Behind a small rover, a seed tube is lowered into loosened soil and dragged forward. The tube is nylon and can't cut. This piece goes on its front and opens the furrow.

Datum: the top of the tube's flat front face, measured down along the face. The face leans 20° from upright, its foot forward.

- When lowered, the datum is 13 mm above the soil.
- The tube is 5.4 mm wide and ends at 20.2 mm, 6 mm deep in the soil.
- The furrow must be about 8 mm deep and wide enough for the tube.
- Pilot holes for two 2.2 mm tapping screws lie at 3 mm, 4.5 mm to each side of the middle. There the face reaches 7 mm right and 9 mm left of it.
- A stone can hold the point with 10 N, pushing backward.
- Wet soil and grit. One a year.

The tube already has the right slope, so the cutter can be a flat plate screwed to its face. I cut it by laser from 1.5 mm stainless 304, which stands wet soil without a coating.

The blade is 5.4 mm wide, like the tube, so the tube runs in its shadow. At 23 mm long it reaches 8.1 mm into the soil, 2 mm below the tube's end. Drag presses it against the face, and only the last 2.8 mm stand free. There 10 N gives about 14 N/mm².

The screws need more width than the blade has, so the top 6 mm widens to a head of 15 mm, which stays above the soil.

The end is ground to 35° from the back. That puts the edge on the leading face and gives relief behind it. The steel isn't hardened and will blunt on grit, but it can be reground.

CAD program (FreeCAD, mm):

```python
"""Tine. Its back lies on z = 0 and its point looks along +x."""

import math
import FreeCAD as App
import Part
from FreeCAD import Vector

SIDES = (-1, 1)
SMALL_CLEAR = 2.4
BOOT_W = 3.4
BOOT_WALL = 1
TINE_T = 1.5
TINE_L = 23
TINE_BEVEL = 35
TINE_W, TINE_HEAD_W, TINE_HEAD_L, TINE_SCREW_Y = BOOT_W + 2 * BOOT_WALL, 15, 6, 4.5
TINE_SCREWS = [(TINE_HEAD_L / 2, side * TINE_SCREW_Y) for side in SIDES]


def both(width):
    return (-width / 2, width / 2)


def slab(points, y):
    """An outline in x and z, between two values of y."""
    corners = [Vector(x, min(y), z) for x, z in points]
    outline = Part.Face(Part.makePolygon(corners + corners[:1]))
    return outline.extrude(Vector(0, abs(y[1] - y[0]), 0))


run = TINE_T / math.tan(math.radians(TINE_BEVEL))
head = Part.makeBox(TINE_HEAD_L, TINE_HEAD_W, TINE_T, Vector(0, -TINE_HEAD_W / 2, 0))
blade = slab([(0, 0), (TINE_L - run, 0), (TINE_L, TINE_T), (0, TINE_T)], both(TINE_W))
tine = head.fuse(blade).removeSplitter()
for x, y in TINE_SCREWS:
    tine = tine.cut(Part.makeCylinder(SMALL_CLEAR / 2, TINE_T + 2, Vector(x, y, -1)))

result = tine
Part.show(result)
```
